This piece joins the right finger of a hand-worked gripper to its guide carriages and to the arm that drives it. Take the upper carriage's face as x = 0, with x to the rear, y outward and z up from the guide's middle.

- Upper carriage: centre y = 0, z = 10.5; M2 threads 2.5 deep at y = ±4, z = 16.5.
- Two lower carriages: faces at x = 2; M2 threads 1.5 deep at y = -9.5 and 6.5, z = -8 and -16.
- Drive arm: underside at z = 1.5, with 2.5 mm dowels at (15.2, -7.6) and (20.8, -0.4) and an M2.5 screw at (18, -4). The way to it is a slot 5 mm high, centred on z = 0.
- Finger: a printed piece, held from x = -6 forward. It must come off with one screw from the side and fit one way only.

Worst load: 50 N sideways on the finger at x = -69, balanced by the arm's pull at x = 47.6. We make 250 a year.

The two carriage faces lie 2 mm apart in depth, so the back is stepped and milled from 6061 aluminium. The body is 38 mm high and 20 mm wide, and its foot reaches inward to y = -12.5 to cover the inner screws. Six M2 screws sit in counterbores. Their seats are set so that 4 mm screws stay clear of the carriages' thread ends.

A tongue 7 x 14 mm and 11 mm long carries the finger. It spans z = -5 to 9 while its M3 cross thread lies at z = 0, so an upside-down finger can't be screwed on. At that thread the side load gives 50 N x 59 mm = 2.95 N m, about 36 MPa.

A tab 12 x 3 mm runs back through the slot to the arm. It takes 2.3 N m at its root, about 32 MPa, and 1.6 N m beside the first dowel's hole, about 37 MPa. One dowel has a round hole; the other has a slot pointing at it, so their spacing may scatter. Two pockets and a bore in the tongue save mass.

The model, in FreeCAD:

```python
"""Finger holder. The right jaw's."""

import math
import FreeCAD as App
import Part
from FreeCAD import Vector

PRESS = 0.02  # holes that slip over dowel pins are reamed this much over size
DOWEL_FLOAT = 0.4  # in the tab, the second dowel's slot is this much longer than wide
SIDES = (-1, 1)
CLEAR = {2: 2.4, 2.5: 2.9, 3: 3.4, 4: 4.5}
COUNTERBORE = {2: 4.2, 2.5: 5, 3: 6}
MGN5 = dict(height=6, across=8)
MGN7 = dict(width=17, height=8, along=8, across=12)
UPPER_Z = 10.5
LOWER_Z = -12
LOWER_Y = (-9.5, 6.5)  # the two lower carriages, outward from the upper one's middle
HOLDER_T, HOLDER_W, HOLDER_H, HOLDER_R = 6, 20, 2 * UPPER_Z + MGN7["width"], 1
HOLDER_FOOT_Y, HOLDER_FOOT_Z, HOLDER_STEP = -12.5, -4, MGN7["height"] - MGN5["height"]  # it reaches in and back to the lower carriages
HOLDER_FACE = [(HOLDER_W / 2, -HOLDER_H / 2), (HOLDER_W / 2, HOLDER_H / 2), (-HOLDER_W / 2, HOLDER_H / 2), (HOLDER_FOOT_Y, HOLDER_FOOT_Z), (HOLDER_FOOT_Y, -HOLDER_H / 2)]
UPPER_SCREWS = [(s * MGN7["along"] / 2, UPPER_Z + MGN7["across"] / 2) for s in SIDES]
LOWER_SCREWS = [(y, LOWER_Z + t * MGN5["across"] / 2) for y in LOWER_Y for t in SIDES]
HOLDER_SEAT, LOWER_SEAT = 2, 0.8  # the screws' heads bear this far ahead of the origin
HOLDER_POCKETS, HOLDER_POCKET_R = [((1, 8.5), (-4, 13), HOLDER_SEAT), ((-6.5, 3.5), (-17.5, -6.5), 0)], 3.5  # y, z and floor; behind the finger
TONGUE_Y, TONGUE_Z, TONGUE_L, TONGUE_EDGE = (-7, 0), (-5, 9), 11, 0.6  # above the cross screw's line, so that each finger fits one way only
TONGUE_BORE = (sum(TONGUE_Y) / 2, 5)  # it lightens the tongue
TAB_Y, TAB_T, TAB_L = (-HOLDER_W / 2, 2), 3, 23
TAB_SCREW, TAB_DOWELS = (10, -4), [(7.2, -7.6), (12.8, -0.4)]  # x from the rails' seat, which lies 8 behind the origin; the dowels take the arm's moment
CROSS_SCREW_X = 4  # ahead of the holder
DOWEL_D = 2.5


def span(xs, ys, zs):
    """A box between three pairs of coordinates."""
    return Part.makeBox(*(max(p) - min(p) for p in (xs, ys, zs)), Vector(min(xs), min(ys), min(zs)))


def rounded_prism(points, radius, x, length):
    """A prism from x along +x, with the corners of its y, z outline rounded."""
    corners = [Vector(x, y, z) for y, z in points]
    arcs = []
    for i, corner in enumerate(corners):
        back = (corners[i - 1] - corner).normalize()
        on = (corners[(i + 1) % len(corners)] - corner).normalize()
        half = back.getAngle(on) / 2
        reach = radius / math.tan(half)
        middle = corner + (back + on).normalize() * (radius / math.sin(half) - radius)
        arcs.append(Part.Arc(corner + back * reach, middle, corner + on * reach))
    edges = []
    for arc, following in zip(arcs, arcs[1:] + arcs[:1]):
        edges += [arc.toShape(), Part.makeLine(arc.EndPoint, following.StartPoint)]
    return Part.Face(Part.Wire(edges)).extrude(Vector(length, 0, 0))


def rectangle(ys, zs):
    """The corners of a rectangle between two pairs of coordinates."""
    return [(ys[0], zs[0]), (ys[1], zs[0]), (ys[1], zs[1]), (ys[0], zs[1])]


def dowel_seats(hole, slot):
    """A round hole that places the piece, and a slot in line with it whose flanks keep it from turning."""
    r = (DOWEL_D + PRESS) / 2
    hole, slot = [Vector(x, y, -TAB_T / 2) for x, y in (hole, slot)]
    along = (slot - hole).normalize()
    side = Vector(-along.y, along.x, 0) * r
    a, b = [slot + along * (s * DOWEL_FLOAT / 2) for s in SIDES]
    outline = Part.Wire([
        Part.makeLine(a - side, b - side),
        Part.Arc(b - side, b + along * r, b + side).toShape(),
        Part.makeLine(b + side, a + side),
        Part.Arc(a + side, a - along * r, a - side).toShape(),
    ])
    return [Part.makeCylinder(r, TAB_T, hole), Part.Face(outline).extrude(Vector(0, 0, TAB_T))]


holder = rounded_prism(HOLDER_FACE, HOLDER_R, -HOLDER_T, HOLDER_T + HOLDER_STEP)
holder = holder.cut(span((0, HOLDER_STEP), (-HOLDER_W, HOLDER_W), (TAB_T / 2, HOLDER_H)))

tongue_end = -HOLDER_T - TONGUE_L
tongue = rounded_prism(rectangle(TONGUE_Y, TONGUE_Z), HOLDER_R, tongue_end, TONGUE_L)
end_edges = [e for e in tongue.Edges if all(abs(v.X - tongue_end) < 1e-4 for v in e.Vertexes)]
tongue = tongue.makeChamfer(TONGUE_EDGE, end_edges)
holder = holder.fuse(tongue).removeSplitter()

for ys, zs, floor in HOLDER_POCKETS:
    holder = holder.cut(rounded_prism(rectangle(ys, zs), HOLDER_POCKET_R, -HOLDER_T, HOLDER_T - floor))
holder = holder.cut(Part.makeCylinder(COUNTERBORE[2] / 2, HOLDER_T + TONGUE_L, Vector(-HOLDER_SEAT, *TONGUE_BORE), Vector(-1, 0, 0)))

holder = holder.fuse(span((0, TAB_L), TAB_Y, (-TAB_T / 2, TAB_T / 2))).removeSplitter()

for screws, seat in ((UPPER_SCREWS, HOLDER_SEAT), (LOWER_SCREWS, LOWER_SEAT)):
    for y, z in screws:
        start = Vector(-HOLDER_T, y, z)
        holder = holder.cut(Part.makeCylinder(COUNTERBORE[2] / 2, HOLDER_T - seat, start, Vector(1, 0, 0)))
        holder = holder.cut(Part.makeCylinder(CLEAR[2] / 2, HOLDER_T + HOLDER_STEP, start, Vector(1, 0, 0)))
holder = holder.cut(Part.makeCylinder(1.25, TAB_T, Vector(MGN7["height"] + TAB_SCREW[0], TAB_SCREW[1], -TAB_T / 2)))
for seat in dowel_seats(*[(MGN7["height"] + x, y) for x, y in TAB_DOWELS]):
    holder = holder.cut(seat)
holder = holder.cut(Part.makeCylinder(1.5, HOLDER_W, Vector(-HOLDER_T - CROSS_SCREW_X, -HOLDER_W / 2, 0), Vector(0, 1, 0)))

result = holder.removeSplitter()
Part.show(result)
```
